Three of these hold an electronics case on a soft forearm sleeve, so 60 are needed a year. The case is 48 mm wide and 15.5 mm high, with edges rounded to 1.2 mm, and with its board weighs less than 100 g. Plugs leave one long side through notches, and the narrowest gap between two notches is 8.4 mm. The holder joins the sleeve beneath the case, must keep the case from sliding as the arm swings, and must let it out for repair without tools. It lies under a cloth cover and gets damp with sweat.

The case has to stay put on a swinging arm and still come out by hand. An elastic loop does both: sewn about a tenth shorter than the case's girth, it grips by its own stretch and needs no buckle under the cover. The strip is cut 127 mm long, and its ends are lapped by 12 mm when it is sewn. That leaves a loop of 115 mm, which stretches by a tenth to go round the case, and the program draws it so stretched. Sewn with its ends just meeting, the loop would be only 0.06 mm under the case's width and height, stretch by less than 0.2% and let the case slide.

The width is 8 mm, because the strap must pass between two plug notches 8.4 mm apart. At 0.8 mm thick it adds little height over the lid. The corners follow the case's rounded edges, so the strap lies flat all round. Its ends are drawn meeting on the side toward the arm; the lap goes there too, where the strap is sewn to the sleeve anyway, and no seam stands up under the cover. It is laser-cut as a plain strip and wrapped, so it needs no tool of its own.

CAD program (FreeCAD, mm):

```python
"""Case strap."""

import FreeCAD as App
import Part
from FreeCAD import Vector

CLOTH = 0.8
SNUG = 0.06  # an elastic loop, stretched round its unit
CASE_W = 48
CASE_T = 15.5
CASE_EDGE = 1.2
CASE_STRAP_W = 8


def rounded_box(w, d, r, height):
    """A box centred on the z axis, its upright edges rounded."""
    box = Part.makeBox(w, d, height, Vector(-w / 2, -d / 2, 0))
    upright = [e for e in box.Edges if e.BoundBox.ZLength > height / 2]
    return box.makeFillet(r, upright)


def loop(w, d, r, thickness, width):
    """A strip sewn into a loop round w by d with corners of radius r, the seam toward -y."""
    gap = 0.1
    outer = rounded_box(w + 2 * thickness, d + 2 * thickness, r + thickness, width)
    inner = rounded_box(w, d, r, width)
    seam = Part.makeBox(gap, 3 * thickness, width, Vector(-gap, -d / 2 - 2 * thickness, 0))
    return outer.cut(inner).cut(seam)


# Drawn stretched round the case: the strip is cut 127 mm long, and its ends are lapped by 12 mm when it is sewn
result = loop(CASE_W - SNUG, CASE_T - SNUG, CASE_EDGE - SNUG / 2, CLOTH, CASE_STRAP_W)
Part.show(result)
```
